This turning part carries a drone's hand on its wrist bearing. Distances run forward from the bearing's front face. A hub's 20 mm pilot stands 2 mm proud there, and behind it a servo horn has four M2.5 threads on a 14 mm circle, reached through the hub. A fixed clamp plate with a 30 mm bore surrounds the joint, and a fixed rim, 73 mm outside, ends at 4 mm. The hand's hollow spigot, 59.5 mm outside and 12 mm long, enters from the front as far back as 32 mm, and has three M3 threads evenly spaced round it at 38 mm. A round circuit board, 57 mm across, must sit at 14 mm with room for solder behind it, on three points of a 49 mm circle. Its 3.4 mm cable and plug come through a 9.5 mm bore on the axis. Bending reaches 10 N m and roll torque 4.9 N m. The need is ten a year.

Boss, board mount and spigot seat make one cup, powder printed in PA12. A 25 mm boss passes through the clamp plate with 2.5 mm to spare and rests on the bearing's inner ring. The floor begins at 5 mm, 1 mm clear of the fixed rim. The pilot's seat is bored to 20.1 mm after printing, since it centres the hand.

Four long M2.5 screws go through floor and hub into the horn. Under 10 N m the boss pivots on its edge, and each of the two far screws pulls about 240 N. That presses the plastic under its head at some 25 MPa, the tightest point here.

The cup is 65 mm outside with a 60 mm bore, so the spigot slides in. Three countersunk M3 screws hold it and lie flush in the 2.5 mm wall. Three posts, 3.5 mm high, lift the board off the floor.

CAD program (OpenSCAD, mm):

```openscad
// Wrist sleeve. x runs forward along its axis, and the bearing's front face is at x = 78.

$fn = 96;
eps = 0.01;

CLEAR_M2_5 = 2.8;
CLEAR_M3 = 3.4;
COUNTERBORE_M2_5 = 5.4;
SINK_D = 6.9;  // for ISO 10642 M3
PILOT = 1.7;
ROLL_PCD = 14;
HUB_D = 25;
HUB_BORE = 9.5;
HUB_PILOT = 2;
HUB_PILOT_D = 20.1;
ROLLER_X = 70;
ROLLER_B = 8;
ROLLER_FACE = ROLLER_X + ROLLER_B;
ROLL_SLEEVE_FROM = 83;
ROLL_SLEEVE_FLOOR = 88.5;
ROLL_SLEEVE_TO = 122;
ROLL_SLEEVE_D = 65;
ROLL_SLEEVE_BORE = 60;
HUB_SCREW_SEAT = 86;
HAND_BOARD_X = 92;
HAND_BOARD_PCD = 49;
SPIGOT_SCREW = 6;

// Evenly spaced points on a circle.
function ring_of(count, d, start = 0) =
    [for (k = [0 : count - 1]) d / 2 * [cos(start + 360 * k / count), sin(start + 360 * k / count)]];

HAND_BOARD_HOLES = ring_of(3, HAND_BOARD_PCD, 90);
HUB_SCREWS = ring_of(4, ROLL_PCD, 45);
SPIGOT_WAYS = [60, 180, 300];

r = ROLL_SLEEVE_D / 2;
inner = ROLL_SLEEVE_BORE / 2;
pilot = ROLLER_FACE + HUB_PILOT + 0.2;

// A cylinder along x, centred on a point (y, z).
module rod(d, at, start, end) {
    translate([start, at[0], at[1]])
        rotate([0, 90, 0])
            cylinder(d = d, h = end - start);
}

// An outline of (radius, x), revolved about x.
module turned(points) {
    rotate([0, 90, 0])
        rotate_extrude($fn = 192)
            polygon(points);
}

// A countersunk hole from the axis out through the sleeve's wall.
module spigot_hole() {
    lead = (SINK_D - CLEAR_M3) / 2;
    cylinder(d = CLEAR_M3, h = r + eps);
    translate([0, 0, r - lead])
        cylinder(r1 = CLEAR_M3 / 2, r2 = SINK_D / 2 + eps, h = lead + eps);
}

difference() {
    union() {
        turned([
            [HUB_BORE / 2, pilot],
            [HUB_PILOT_D / 2, pilot],
            [HUB_PILOT_D / 2, ROLLER_FACE],
            [HUB_D / 2, ROLLER_FACE],
            [HUB_D / 2, ROLL_SLEEVE_FROM],
            [r, ROLL_SLEEVE_FROM],
            [r, ROLL_SLEEVE_TO - 0.8],
            [r - 0.8, ROLL_SLEEVE_TO],
            [inner + 0.4, ROLL_SLEEVE_TO],
            [inner, ROLL_SLEEVE_TO - 0.4],
            [inner, ROLL_SLEEVE_FLOOR],
            [HUB_BORE / 2, ROLL_SLEEVE_FLOOR]
        ]);
        for (at = HAND_BOARD_HOLES)
            rod(6, at, ROLL_SLEEVE_FLOOR - eps, HAND_BOARD_X);
    }

    for (at = HAND_BOARD_HOLES)
        rod(PILOT, at, HUB_SCREW_SEAT - 1, HAND_BOARD_X + eps);

    for (at = HUB_SCREWS) {
        rod(CLEAR_M2_5, at, ROLLER_FACE, ROLL_SLEEVE_FLOOR);
        rod(COUNTERBORE_M2_5, at, HUB_SCREW_SEAT, ROLL_SLEEVE_FLOOR + eps);
    }

    for (way = SPIGOT_WAYS)
        translate([ROLL_SLEEVE_TO - SPIGOT_SCREW, 0, 0])
            rotate([way, 0, 0])
                spigot_hole();
}
```
